A folding drone arm is locked open by hand with a sleeve that closes round two half shells on a 35 mm tube and must leave no play, while the rotor's lift bends the joint with up to 64 N m. Measured outward from the sleeve's inner end when locked, the shells carry a Tr 48 x 3 thread from 0 to 17 mm, are plain at 44.4 mm diameter from 19 to 42.5 mm, then taper to 42.8 mm over 4.2 mm; a 52 mm rim stands 2.5 mm behind the zero point. To unlock, the sleeve is unscrewed and slid out along the tube, a hose below leaves 34 mm from the tube's axis, hands may be wet and gloved, and 2,000 are made a year.

Play is removed by a cone: screwing the sleeve inward pulls its inner taper on to the shells' tips and presses them against the tube. The 2.5 mm left before the rim is take-up for tolerance and wear.

The blank is moulded in PA6-GF30, 55 mm long and about 56 mm across, with eight shallow flutes for grip. A moulded bore would need draft and would vary too much, so bore and thread are turned afterwards.

Between thread and cone lies a plain pilot of 44.6 mm, 0.2 mm over the shells. It slides on to them 6 mm before the threads meet, so it draws the arm straight first and the thread isn't started crooked.

The thread is chamfered at 45° to below its root at both ends, which leaves no thin feather of nylon to break off. About four turns still bear. Past the cone the bore narrows to just over 35 mm and slides on the tube.

The part in build123d (millimetres):

```python
"""Lock sleeve."""

import math
from build123d import *

TUBE_D = 35
TUBE_R = TUBE_D / 2
RIM_TO = 18.5
THREAD_FROM = 21
THREAD_TO = 40
TONGUE_TO = 68
TAKE_UP = THREAD_FROM - RIM_TO  # how much further the sleeve can be screwed, for tolerance and wear
LOCK_PITCH = 3
LOCK_NUT_R = (22.5, 24.25)
LOCK_TIP = 1.1
LOCK_START = 0.3
LOCK_TURNS = 7
TONGUE_R, CONE_L, CONE_TIP_R = 22.2, 4.5, 21.4  # the sleeve seats on the cone at the tongues' tip
PILOT_R = TONGUE_R + 0.1  # the sleeve's bored pilot draws the arm straight 6 mm before the threads meet
SLEEVE_R = 28
SLEEVE_L = 55
SLEEVE_NOSE = 5
SLEEVE_NOSE_R = 23.5
SLEEVE_FLUTES = 8


def outline(points, plane=Plane.XY, radius=0, inset=0):
    """A polygon on a plane, drawn in by inset, its corners rounded."""
    turn = sum(a[0] * b[1] - a[1] * b[0] for a, b in zip(points, [*points[1:], points[0]]))
    with BuildSketch(plane) as sketch:
        Polygon(*(points if turn > 0 else points[::-1]), align=None)
        if inset:
            offset(amount=-inset, kind=Kind.INTERSECTION)
        if radius:
            fillet(sketch.vertices(), radius)
    return sketch.sketch


def discs(d, places=((0, 0),), plane=Plane.XY):
    with BuildSketch(plane) as sketch:
        with Locations(*places):
            Circle(d / 2)
    return sketch.sketch


def section(points):
    """Half the section of a piece that is round about z, from (radius, z)."""
    return outline(points, Plane.XZ)


def thread_turns(narrow_r, wide_r, width, flank, pitch, start, count):
    """Turns of a right-hand ridge or groove about z: width at narrow_r, opening toward wide_r."""
    wide = width / 2 + abs(wide_r - narrow_r) * slope(flank)
    with BuildPart() as turn:
        with BuildLine() as path:
            Helix(pitch, pitch, narrow_r)
        sweep(section([(narrow_r, -width / 2), (wide_r, -wide), (wide_r, wide), (narrow_r, width / 2)]), path.line, is_frenet=True)
    return [Pos(0, 0, start + k * pitch) * turn.part for k in range(count)]


def level(z):
    return Plane.XY.offset(z)


def turned_by(point, angle):
    c, s = math.cos(math.radians(angle)), math.sin(math.radians(angle))
    return point[0] * c - point[1] * s, point[0] * s + point[1] * c


def slope(angle):
    return math.tan(math.radians(angle))


CUT = Mode.SUBTRACT
SLEEVE_BORE_L, RELIEF_R = THREAD_TO + TAKE_UP - THREAD_FROM, LOCK_NUT_R[1] + 0.15
SLEEVE_CONE, CONE_SLOPE = TONGUE_TO - THREAD_FROM - CONE_L, (TONGUE_R - CONE_TIP_R) / (CONE_L - 0.3)
SLEEVE_THREAD_TO = SLEEVE_BORE_L - 1.5 * LOCK_PITCH  # behind it lies the relief
THREAD_CHAMFER = RELIEF_R - LOCK_NUT_R[0]  # 45 degrees to below the root at both ends, so that the thread leaves no feather
SLEEVE_MOUTH = [(RELIEF_R + 0.4, 0), (RELIEF_R, 0.4), (RELIEF_R, 3), (LOCK_NUT_R[0], 3 + THREAD_CHAMFER), (LOCK_NUT_R[0], SLEEVE_THREAD_TO - THREAD_CHAMFER)]
SLEEVE_PILOT = [(LOCK_NUT_R[0], SLEEVE_BORE_L), (PILOT_R, SLEEVE_BORE_L + 0.6), (PILOT_R, SLEEVE_CONE - 0.4), (TONGUE_R + 0.02, SLEEVE_CONE)]


def sleeve_body():
    end, grip = SLEEVE_CONE + CONE_L + TAKE_UP, SLEEVE_L - SLEEVE_NOSE
    outside = [(SLEEVE_R + 0.3, 0), (SLEEVE_R - 0.6, grip - 1), (SLEEVE_R - 1.6, grip), (SLEEVE_NOSE_R + 0.3, grip + 0.5), (SLEEVE_NOSE_R, SLEEVE_L)]
    inside = [(TUBE_R + 0.3, SLEEVE_L), (TUBE_R + 0.4, end), (TONGUE_R + 0.02 - (end - SLEEVE_CONE) * CONE_SLOPE, end), *SLEEVE_PILOT[::-1], (RELIEF_R, SLEEVE_BORE_L), (RELIEF_R, SLEEVE_THREAD_TO)]
    with BuildPart() as p:
        revolve(section(outside + inside + SLEEVE_MOUTH[::-1]), Axis.Z)
        for k in range(SLEEVE_FLUTES):
            extrude(discs(32, [turned_by((SLEEVE_R + 15.2, 0), 360 / SLEEVE_FLUTES * k)], level(4)), grip - 4 + 0.2, taper=-0.8, mode=CUT)
    return p.part


with BuildPart() as p:
    add(sleeve_body())
    for groove in thread_turns(LOCK_NUT_R[1], LOCK_NUT_R[0] - 0.3, LOCK_TIP, 15, LOCK_PITCH, LOCK_START - LOCK_PITCH / 2, LOCK_TURNS):
        add(groove, mode=CUT)

result = p.part
```
